Under the chassis plate of an amphibious robot, a watertight box has to house two motor driver boards and lead their heat into the water. From the plate's datum, the box is held by M3 screws at (±35.5, -105.5) and (±35.5, 175.5) mm and by M4 screws that pass right through it at x = ±35.5, y = -33.5, 35 and 107; 3 mm dowels stand at (0, -106.5) and (0, 176.5). The boards are 26 x 232 mm, centred at (±14.5, 21), with M2.5 holes at y = -90, 7, 50 and 132 and hot bridges at y = -67 to -9, which take a 1.2 mm thermal pad. Two M16 x 1.5 motor sockets face aft and an M8 x 1 drain faces forward. Arm brackets limit the width to ±54 mm. It works at 10 m depth, in sewage; 100 a year.

Pressure, heat and flat seal faces all point to one block of 6061, milled from above. The box is 80 x 290 x 34 mm with 4.5 mm walls, enough for the socket threads. The 2.5 mm floor spans 71 mm and sees 0.1 x 71² / (2 x 2.5²) = 40 MPa at depth.

The room winds round 7 mm radius bosses at the screws, so the seal groove passes inside every screw and no screw hole needs sealing. The groove is 2 mm wide and 1.15 mm deep, with pairs of nips that hold the cord while the box is lifted into place.

Eight posts, 5.5 mm high, carry the boards. Beside them stand two solid pads of 12 x 58 mm, 1.2 mm lower than the posts. A ready-cut 1.2 mm thermal pad would want a gap of only 1 mm, to be squeezed by 0.2 mm. The board can't do that: its screws stand 97 mm apart there, and at 1.6 mm thick it bows by 0.2 mm under 10 N at most, which is 0.015 MPa on a pad that wants about 0.07 MPa. So the 1.2 mm pad is cast in place: 0.9 ml of gap filler, of 3 W/(m K), goes on each solid pad, the board is screwed down on its posts, and the filler cures in the gap and needs no pressure. Heat then runs straight through metal to the floor, which is wet only while the robot is submerged. Afloat, the 15 kg robot draws about 115 mm and the floor hangs 154 mm above the drums' lowest point, so there, as on land, the box cools in air. Its 0.048 m² shed about 0.5 W/K; if the two 220 W drivers lose 5%, their 22 W put the box some 45 K above the air. Each driver must therefore cut its current when its board gets hot. This is asked of the drivers' designer, with the limit at 85 °C on the board's underside: in air of 30 °C the box reaches 75 °C, and the filler adds 11 x 1.2 / (0.003 x 696) = 6 K. The model below is of the box alone.

The part in CadQuery (millimetres):

```python
"""Belly box. x and y run from the plate's datum, with the robot's nose toward -y; z = 0 is the box's rim, at the plate's underside."""

import math

import cadquery as cq

PITCH = {2: 0.4, 2.5: 0.45, 3: 0.5, 4: 0.7, 5: 0.8, 6: 1}
CLEARANCE = {2: 2.4, 2.5: 2.9, 3: 3.4, 4: 4.5, 5: 5.5, 6: 6.6}
CAP_HEAD = {2: 3.8, 2.5: 4.5, 3: 5.5, 4: 7, 5: 8.5, 6: 10}  # ISO 4762
CORD_GROOVE = 2
CORD_DEPTH = 1.15
CORD_LAND = 1.3
NIP_GAP, NIP_R, NIP_PITCH = 1.4, 1.5, 40  # pairs of nips hold the cord in its groove while the hull is closed
DOWEL_HOLE = 2.97
DOWEL_DEPTH = 4.5
HALF, WALL, BOSS_R, CORNER_R = 40, 4.5, 7, 5.5
INNER = HALF - WALL
BODY_BOSSES = [(INNER, -33.5), (INNER, 35), (INNER, 107)]
BELLY_FRONT, BELLY_REAR, BELLY_H, BELLY_FLOOR, BELLY_SINK = -110, 180, 34, 2.5, 2.4
BELLY_PLUG_X, BELLY_PLUG_DROP = -13.5, 17
MOTOR_PORT_X = 18
MOTOR_PORT_DROP = 15
BELLY_DOWELS = [(0, BELLY_FRONT + 3.5), (0, BELLY_REAR - 3.5)]
BELLY_BOSSES = [(INNER, BELLY_FRONT + WALL), (INNER, BELLY_REAR - WALL)]
DRIVER_X = 14.5
DRIVER_Y = 21
DRIVER_HOLES = (-111, -14, 29, 111)
DRIVER_LIFT = 5.5
DRIVER_PAD, DRIVER_PAD_Y = (12, 58), -38
DRIVER_GAP = 1.2  # for gap filler, which cures in place: the board is too limp to squeeze a ready-cut pad
SIDES = (-1, 1)

# The room's walls: outward normal, distance from the datum
FRONT = ((0, -1), -(BELLY_FRONT + WALL))
RIGHT = ((1, 0), INNER)
REAR = ((0, 1), BELLY_REAR - WALL)
LEFT = ((-1, 0), INNER)

# The bosses in order round the room, each with the walls before and after it
ROOM_BOSSES = [
    (BELLY_BOSSES[0], FRONT, RIGHT),
    *[(p, RIGHT, RIGHT) for p in BODY_BOSSES],
    (BELLY_BOSSES[1], RIGHT, REAR),
    (BELLY_DOWELS[1], REAR, REAR),
    ((-INNER, BELLY_REAR - WALL), REAR, LEFT),
    *[((-x, y), LEFT, LEFT) for x, y in reversed(BODY_BOSSES)],
    ((-INNER, BELLY_FRONT + WALL), LEFT, FRONT),
    (BELLY_DOWELS[0], FRONT, FRONT),
]


def both_sides(points):
    return [(s * x, y) for x, y in points for s in SIDES]


def room(by=0):
    """The outline of a milled pocket that winds round its screw bosses, grown by a margin."""
    bends = []
    for centre, before, after in ROOM_BOSSES:
        boss = cq.Vector(*centre)
        corners = []
        for (normal, distance), side in ((before, -1), (after, 1)):
            out = cq.Vector(*normal)
            along = cq.Vector(0, 0, 1).cross(out) * side
            depth = boss.dot(out) - distance + CORNER_R
            corner = boss - out * depth + along * math.sqrt((BOSS_R + CORNER_R) ** 2 - depth**2)
            to_boss = (boss - corner).normalized()
            corners.append([corner + d * (CORNER_R + by) for d in (out, (out + to_boss).normalized(), to_boss)])
        inward = (corners[0][2] + corners[1][2] - boss * 2).normalized()
        bends.append((corners[0], boss + inward * (BOSS_R - by), corners[1]))

    edges = []
    for (start, crest, end), (following, _, _) in zip(bends, bends[1:] + bends[:1]):
        edges += [
            cq.Edge.makeThreePointArc(start[2], crest, end[2]),
            cq.Edge.makeThreePointArc(end[2], end[1], end[0]),
            cq.Edge.makeLine(end[0], following[0]),
            cq.Edge.makeThreePointArc(*following),
        ]
    return cq.Wire.assembleEdges(edges)


def sunk(wires, depth):
    return cq.Workplane("XY").newObject(wires).toPending().extrude(-depth)


def drilled(points, d, depth, z=0):
    return cq.Workplane("XY", origin=(0, 0, z)).pushPoints(points).circle(d / 2).extrude(-depth)


def seal_groove():
    way = room(CORD_LAND + CORD_GROOVE / 2)
    count = round(way.Length() / NIP_PITCH)
    nips = []
    for k in range(count):
        t = (k + 0.5) / count
        point, across = way.positionAt(t), way.tangentAt(t).cross(cq.Vector(0, 0, 1))
        for s in SIDES:
            nip = point + across * (s * (NIP_GAP / 2 + NIP_R))
            nips.append((-nip.x, nip.y))  # the nips are spaced from the front corner at -x
    groove = sunk([room(CORD_LAND + CORD_GROOVE), room(CORD_LAND)], CORD_DEPTH)
    return groove.cut(drilled(nips, 2 * NIP_R, CORD_DEPTH))


STACK_SCREWS = both_sides(BODY_BOSSES)
BELLY_SCREWS = both_sides(BELLY_BOSSES)

DRIVER_Z = BELLY_FLOOR + DRIVER_LIFT - BELLY_H
DRIVER_POSTS = [(s * DRIVER_X, DRIVER_Y + y) for s in SIDES for y in DRIVER_HOLES]

box = (
    cq.Workplane("XY")
    .center(0, (BELLY_FRONT + BELLY_REAR) / 2)
    .rect(2 * HALF, BELLY_REAR - BELLY_FRONT)
    .extrude(-BELLY_H)
    .edges("|Z")
    .fillet(WALL)
)
box = box.cut(sunk([room()], BELLY_H - BELLY_FLOOR))
box = box.cut(seal_groove())

posts = cq.Workplane("XY", origin=(0, 0, DRIVER_Z)).pushPoints(DRIVER_POSTS).circle(3).extrude(-DRIVER_LIFT)
box = box.union(posts)
pads = (
    cq.Workplane("XY", origin=(0, 0, DRIVER_Z - DRIVER_GAP))
    .pushPoints(both_sides([(DRIVER_X, DRIVER_PAD_Y)]))
    .rect(*DRIVER_PAD)
    .extrude(-(DRIVER_LIFT - DRIVER_GAP))
)
box = box.union(pads)  # takes the bridges' heat to the water

# A blind thread that runs 1.5 pitches past the screw, in a hole that runs as far past the tap.
run_out = 1.5 * PITCH[2.5] + 0.05
box = box.cut(drilled(DRIVER_POSTS, 2.5, 4.4 + run_out, DRIVER_Z))
box = box.cut(drilled(DRIVER_POSTS, 2.5 - PITCH[2.5], 4.4 + 2 * run_out, DRIVER_Z))

box = box.cut(drilled(BELLY_SCREWS, CLEARANCE[3], BELLY_H))
box = box.cut(drilled(BELLY_SCREWS, CAP_HEAD[3] + 0.5, BELLY_SINK, BELLY_SINK - BELLY_H))
box = box.cut(drilled(STACK_SCREWS, CLEARANCE[4], BELLY_H))
box = box.cut(drilled(BELLY_DOWELS, DOWEL_HOLE, DOWEL_DEPTH))

motor_ports = (
    cq.Workplane("XZ", origin=(0, BELLY_REAR, -MOTOR_PORT_DROP))
    .pushPoints([(s * MOTOR_PORT_X, 0) for s in SIDES])
    .circle(16 / 2)
    .extrude(WALL + 1)
)
box = box.cut(motor_ports)  # M16 x 1.5
belly_port = cq.Workplane("XZ", origin=(BELLY_PLUG_X, BELLY_FRONT, -BELLY_PLUG_DROP)).circle(8 / 2).extrude(-(WALL + 1))
box = box.cut(belly_port)  # M8 x 1

result = box
```
